Between a servo motor's housing and its power socket goes a hollow base that seals out coolant spray, earths the socket, and gives four leads of 2 mm room for a slack turn, bent no tighter than 8 mm, so that the socket can be lifted for soldering. From the centre of its seat on a flat 42 mm wide, the housing has M4 threads 9.3 mm to either side, through a wall of 6.9 mm, a lead bush 9 mm behind with a collar 12.4 mm across and 1.2 mm high, and an earth screw 4.5 mm ahead; the socket has a 39 mm square flange, M3 screws on a 31 mm square that reach 6.2 mm in, and contacts 6.5 mm below its seat. A 2 mm octagonal gasket, 31 mm across inside and 36.4 mm outside, lies at each joint; 20,000 a year.

The leads set the height. They leave the housing upright and reach the contacts upright, so they need two bends of 8 mm, one above the other. At 24.5 mm the contacts end 18 mm above the housing, which is enough.

The shape is a small box with a lot of detail, which suits pressure die casting in A380. An octagonal well leaves metal in the corners for the socket's M3 threads. The corners are cored from below, to avoid thick lumps.

The two M4 screws sit inside the gasket, on 4 mm feet that reach in from the walls, so their holes need no seal. Their heads are countersunk, out of the leads' way, and M4 x 10 reaches 6 mm into the thread, without standing out inside. Each gasket lies in a seat 1.6 mm deep, so it is squeezed by 20 % while the screws clamp metal on metal, which also carries the earth. Housing, riser and socket are painted black, so the faces that meet at both joints must be kept free of paint, or the socket may lose its earth. Those seats have no draft, a point for the die caster.

The model, in build123d:

```python
"""Riser."""

import functools
import math
from build123d import *

CLEARANCE = {3: 3.4, 4: 4.5, 5: 5.5}
SUNK_HEAD = 2.24  # diameters, ISO 10642
RISER, RISER_H, RISER_CORNER, RISER_EDGE, RISER_DRAFT = 41, 24.5, 2, 0.6, 0.8
WELL, WELL_CORNER, WELL_DRAFT = 31, 5, 2
RISER_M = 4
RISER_SCREW_X = 9.3
FOOT_R, FOOT_T, FOOT_FLARE = 5.5, 4, 35  # the feet that they bear on
RISER_THREAD, RISER_CORE_D = 6.5, 3.6  # the corners are cored from below, up to the socket's threads
GASKET_SEAT_W = 3
GASKET_SEAT = 1.6
SOCKET_HOLES = 31
SOCKET_M = 3
SOCKET_SCREWS = [(sx * SOCKET_HOLES / 2, sy * SOCKET_HOLES / 2) for sx, sy in ((1, 1), (-1, 1), (-1, -1), (1, -1))]
RISER_SCREWS = [(RISER_SCREW_X, 0), (-RISER_SCREW_X, 0)]


def tan(degrees):
    return math.tan(math.radians(degrees))


def polygon(*corners):
    """A face through corners (x, y), or (x, y, radius) where the corner is rounded."""
    with BuildSketch() as sketch:
        with BuildLine():
            Polyline(*[corner[:2] for corner in corners], close=True)
        make_face()
        for corner in corners:
            if len(corner) > 2:
                fillet(sketch.vertices().sort_by_distance((*corner[:2], 0))[0], corner[2])
    face = sketch.face()
    return face if face.normal_at().Z > 0 else -face


def well(more=0.0):
    """The way for the leads under a socket: an octagon, which leaves metal for a screw in each corner."""
    with BuildSketch() as sketch:
        RegularPolygon(WELL / 2 + more, 8, major_radius=False, rotation=22.5)
        fillet(sketch.vertices(), WELL_CORNER + more)
    return sketch.face()


def riser_foot():
    """Round its screw, and flaring into the wall on +X."""
    tip, wall = RISER_SCREW_X - FOOT_R / math.sin(math.radians(FOOT_FLARE)), WELL / 2 + GASKET_SEAT_W / 2
    half = (wall - tip) * tan(FOOT_FLARE)
    return polygon((tip, 0, FOOT_R), (wall, -half), (wall, half))


@functools.cache
def riser_casting():
    with BuildPart() as casting:
        with BuildSketch():
            RectangleRounded(RISER, RISER, RISER_CORNER)
        extrude(amount=RISER_H, taper=RISER_DRAFT)
        fillet(casting.edges().group_by(Axis.Z)[-1], RISER_EDGE)
        extrude(Plane.XY.offset(RISER_H) * well(), -RISER_H, taper=WELL_DRAFT, mode=Mode.SUBTRACT)
        extrude(Plane.XY.offset(RISER_H) * well(GASKET_SEAT_W), -GASKET_SEAT, mode=Mode.SUBTRACT)
        for turn in (0, 180):
            extrude(Pos(0, 0, GASKET_SEAT) * Rot(0, 0, turn) * riser_foot(), FOOT_T - GASKET_SEAT, taper=6)
        extrude(well(GASKET_SEAT_W), GASKET_SEAT, mode=Mode.SUBTRACT)
        with Locations(*RISER_SCREWS):  # pads bear on the housing, clear of the gasket
            Cone(FOOT_R - 1, FOOT_R - 0.8, GASKET_SEAT, align=(Align.CENTER, Align.CENTER, Align.MIN))
            with Locations((0, 0, FOOT_T)):
                CounterSinkHole(CLEARANCE[RISER_M] / 2, SUNK_HEAD * RISER_M / 2, counter_sink_angle=90)
        with BuildSketch(Plane.XY.offset(RISER_H - RISER_THREAD)), Locations(*SOCKET_SCREWS):
            Circle(RISER_CORE_D / 2)
        extrude(amount=RISER_THREAD - RISER_H, taper=-WELL_DRAFT, mode=Mode.SUBTRACT)
    return casting.part


with BuildPart() as riser:
    add(riser_casting())
    with Locations(*SOCKET_SCREWS):
        Hole(SOCKET_M / 2)

result = riser.part
```
